A survey receiver of 0.8 kg stands on a short mast above a line-marking robot, and this part joins it to the post below. The post's flat top has an M16 × 1.5 thread 22 mm deep; above it a 6 mm plate with a 16.2 mm hole must be held 45 to 60 mm higher, so that the receiver's cable can bend underneath, and the receiver screws down on that plate with a 5/8-11 thread 16 mm deep. Someone may pull the receiver backwards with 150 N as high as 92 mm above the plate's underside, in any weather, and 200 machines are built a year.

All its features but two spanner flats share one axis, so I turn it from 6061-T6 bar, mill the flats and powder coat it, with both threads and both shoulder faces masked: 0.06 mm of coat on the flanks would add 0.24 mm to a thread's pitch diameter and jam it.

The body is 20 mm in diameter and 52 mm long. Its lower shoulder seats on the post and its upper one carries the plate. The M16 foot is 18 mm long and leaves 4 mm free in the post's thread. The upper stud is 19 mm long: 6 mm passes through the plate and 13 mm enters the receiver, 3 mm short of the bottom.

A relief 12.5 mm in diameter and 5 mm long next to each shoulder lets the threads run out and the faces seat. The upper one lies within the plate's thickness. The lower one is the weakest section: 150 N at 52 + 92 = 144 mm makes 21.6 N m, or 113 MPa on 192 mm³. The alloy yields at about 275 MPa. Both thread ends are chamfered to start easily.

Two flats on the body give a spanner its hold. The lower seat, a ring of 20 mm outside and 16 mm inside, stays closed under 21.6 N m only with a preload of 21.6 / 0.0041 = 5.3 kN, which takes about 0.2 × 5.3 × 16 = 17 N m of tightening, more than a hand can give on a smooth 20 mm bar. The flats are 10 mm long, from 5 to 15 mm above the lower shoulder. They are milled 16.8 mm across, so that a 17 mm spanner still fits over 0.12 mm of coat. Tightening adds 43 MPa of tension and at most 44 MPa of shear in the lower relief; with the pull's 113 MPa that makes 174 MPa, still below yield.

CAD program (build123d, mm):

```python
"""Mast pole."""

from build123d import *

CHAMFER = 1
POST_THREAD = 16
POLE_D, POLE_H, POLE_FOOT = 20, 52, 18
POLE_FLATS, POLE_FLAT_Z, POLE_FLAT_L = 16.8, 5, 10  # for a 17 mm spanner, once coated
STUD_D = 15.875
STUD_L = 19


def turned(*profile, mode=Mode.ADD):
    """A body of revolution about z, from (diameter, z) corners."""
    with BuildSketch(Plane.XZ) as section:
        Polygon(*[(d / 2, z) for d, z in profile], align=None)
    revolve(section.sketch, Axis.Z, mode=mode)


POLE_RELIEF_D, POLE_RELIEF_W, POLE_TOP = 12.5, 5, POLE_H + STUD_L
POLE_FOOT_END = [(POST_THREAD - 2 * CHAMFER, -POLE_FOOT), (POST_THREAD, CHAMFER - POLE_FOOT)]
POLE_STUD_END = [(STUD_D - 3 * CHAMFER, POLE_TOP), (STUD_D, POLE_TOP - 1.5 * CHAMFER)]

with BuildPart() as pole:
    turned((0, -POLE_FOOT), *POLE_FOOT_END, (POST_THREAD, -POLE_RELIEF_W), (POLE_RELIEF_D, -POLE_RELIEF_W), (POLE_RELIEF_D, 0), (POLE_D, 0),
           (POLE_D, POLE_H), (POLE_RELIEF_D, POLE_H), (POLE_RELIEF_D, POLE_H + POLE_RELIEF_W), (STUD_D, POLE_H + POLE_RELIEF_W),
           *POLE_STUD_END[::-1], (0, POLE_TOP))
    with Locations(*[(s * (POLE_FLATS / 2 + 1), 0, POLE_FLAT_Z) for s in (-1, 1)]):  # spanner flats
        Box(2, POLE_D, POLE_FLAT_L, align=(Align.CENTER, Align.CENTER, Align.MIN), mode=Mode.SUBTRACT)

result = pole.part
```
